Design the body of a straight connector that joins a 12.7 mm tube (up to 0.13 over) to a flat gland. Measure along the axis from the gland face.

- At 0: gland 19.5 mm across, bore 10.3, drawn on by a 7/8-14 UNF nut reaching 14 mm. You house the O-ring, 10.77 × 2.62 mm, FKM.
- At 23.1: the tube's end stops.
- At 33.3: a ferrule's nose edge, 13.4 mm across with a 16° taper behind it, seats and must seal first.
- At 28.5: front of the 3/4-20 UNEF tube nut, finger tight. It advances to 26.9 and then needs 8.9 mm of thread. Leave a gauging gap of at least 1 mm.

Loads: 200 bar, bursting above 800; 55 N m on the tube nut, giving 19 kN of thrust. Gas, water and vacuum touch it. It is held by an open spanner, at most 35 mm over corners. 5,000 a year.

Wet service and a 55 N m spanner load point to 316 bar, strain hardened to 450 MPa yield. It is turned from round bar, with 27 mm flats milled between the two ends.

The gland is flat, so the groove is here: 17.5 mm outside, 11.2 inside, 2.0 deep. That squeezes the ring about 23 % once the faces meet and stretches it 4 % over the inner lip, which holds it. The lip is only 0.44 mm thick, so it stands 0.15 mm below the face and pressure reaches both sides.

At the tube end a 20° cone meets the 16° ferrule at its nose edge. The 12.85 mm socket ends on a shoulder that stops the tube, and the bore continues at 10.3 mm to match the gland.

The thread relief, 17.3 mm over the socket, is the section that takes the spanner's twist: 78 MPa in shear. The hexagon ends 23.4 mm from the face, leaving a 3.5 mm gauging gap. The outer groove wall needs a burst test.

The part in build123d (millimetres):

```python
"""Body. The gland face is at z = 0 and the body runs towards -Z, so the brief's distances are negative here."""

from math import cos, radians, tan
from build123d import *

TUBE_D = 12.7
SOCKET_D = TUBE_D + 0.15            # socket and ferrule bores, for tube up to 0.13 over size
SOCKET_DEPTH = 12.7
SEAL_THREAD_D = 22.225
SEAL_END_L = 14.8
SEAL_NECK_D, SEAL_NECK_L = 19.9, 3.5
FACE_D = 19.8
BORE_D = 25.4 * 13 / 32
GROOVE_OD, GROOVE_ID = 17.5, 11.2
GROOVE_DEPTH = 2                    # with the faces met, the ring is squeezed 23 % and fills 80 %
GROOVE_R = 0.2                      # corners of the floor
LIP_DROP = 0.15                     # lets the pressure reach both sides of the thin lip
GROOVE_EDGE = 0.1                   # broken edges of groove and lip
BODY_AF, BODY_HEX_L = 27, 8.6       # flats milled, as no 27 hexagon bar is stocked
BODY_FACE_D, BODY_BEVEL = 26.8, 20
NECK_R = 0.5
NUT_THREAD_D = 19.05
TUBE_END_L = 12.4
TUBE_NECK_D, TUBE_NECK_L = 17.3, 2.5    # thread relief
CONE_D, CONE_ANGLE = 15.2, 20       # its mouth, and its angle to the axis


def run(large_d, small_d, angle=45):
    """Length of a cone between two diameters, at an angle to the axis."""
    return (large_d - small_d) / 2 / tan(radians(angle))


def corners(across_flats):
    return across_flats / cos(radians(30))


BODY_L = SEAL_END_L + BODY_HEX_L + TUBE_END_L


def threaded_end(tip_d, thread_d, neck_d, neck_l, length):
    neck = neck_l - length
    return [(tip_d, 0), (thread_d, -run(thread_d, tip_d)), (thread_d, neck + run(thread_d, neck_d)),
            (neck_d, neck), (neck_d, -length)]


def bevel(face_d, z, across_flats, angle):
    """The cone that takes the corners off a hexagon, run out past them."""
    clear_d = corners(across_flats) + 0.6
    return [(face_d, z), (clear_d, z - run(clear_d, face_d, 90 - angle))]


SEAL_END = threaded_end(FACE_D, SEAL_THREAD_D, SEAL_NECK_D, SEAL_NECK_L, SEAL_END_L)
TUBE_END = threaded_end(TUBE_NECK_D, NUT_THREAD_D, TUBE_NECK_D, TUBE_NECK_L, TUBE_END_L)
SOCKET = [(CONE_D, 0), (SOCKET_D, -run(CONE_D, SOCKET_D, CONE_ANGLE)), (SOCKET_D, -SOCKET_DEPTH)]


def section(*points):
    """Half section through the axis."""
    Polygon(*[(d / 2, z) for d, z in points], align=None)


def outside_of(outline):
    """Half section of what the lathe takes off round an outline."""
    section(*outline, (outline[-1][0], 0))


def far_end(length):
    """Sketch plane for outlines that start from a piece's other end."""
    return Plane((0, 0, -length), x_dir=(1, 0, 0), z_dir=(0, 1, 0))


with BuildPart() as body:
    with BuildSketch():
        RegularPolygon(BODY_AF / 2, 6, major_radius=False, rotation=30)
    extrude(amount=-BODY_L)
    for plane, end in ((Plane.XZ, SEAL_END), (far_end(BODY_L), TUBE_END)):
        neck_d, shoulder = end[-1]
        with BuildSketch(plane) as turned:      # thread, neck and bevel
            outside_of(end + bevel(BODY_FACE_D, shoulder, BODY_AF, BODY_BEVEL))
            fillet(turned.vertices().sort_by_distance((neck_d / 2, shoulder))[0], NECK_R)
        revolve(axis=Axis.Z, mode=Mode.SUBTRACT)
    Hole(BORE_D / 2)
    with BuildSketch(far_end(BODY_L)):          # cone and tube socket
        section((0, 0), *SOCKET, (0, -SOCKET_DEPTH))
    revolve(axis=Axis.Z, mode=Mode.SUBTRACT)
    with BuildSketch():                         # O-ring groove
        Circle(GROOVE_OD / 2)
        Circle(GROOVE_ID / 2, mode=Mode.SUBTRACT)
    extrude(amount=-GROOVE_DEPTH, mode=Mode.SUBTRACT)
    fillet(body.edges(Select.LAST).group_by(Axis.Z)[0], GROOVE_R)
    with BuildSketch():                         # the lip stands just below the face
        Circle(GROOVE_ID / 2)
    extrude(amount=-LIP_DROP, mode=Mode.SUBTRACT)
    rims = body.edges().filter_by(GeomType.CIRCLE).filter_by_position(Axis.Z, -2 * LIP_DROP, LIP_DROP)
    chamfer(rims.sort_by(SortBy.RADIUS)[:3], GROOVE_EDGE)

result = body.part
```
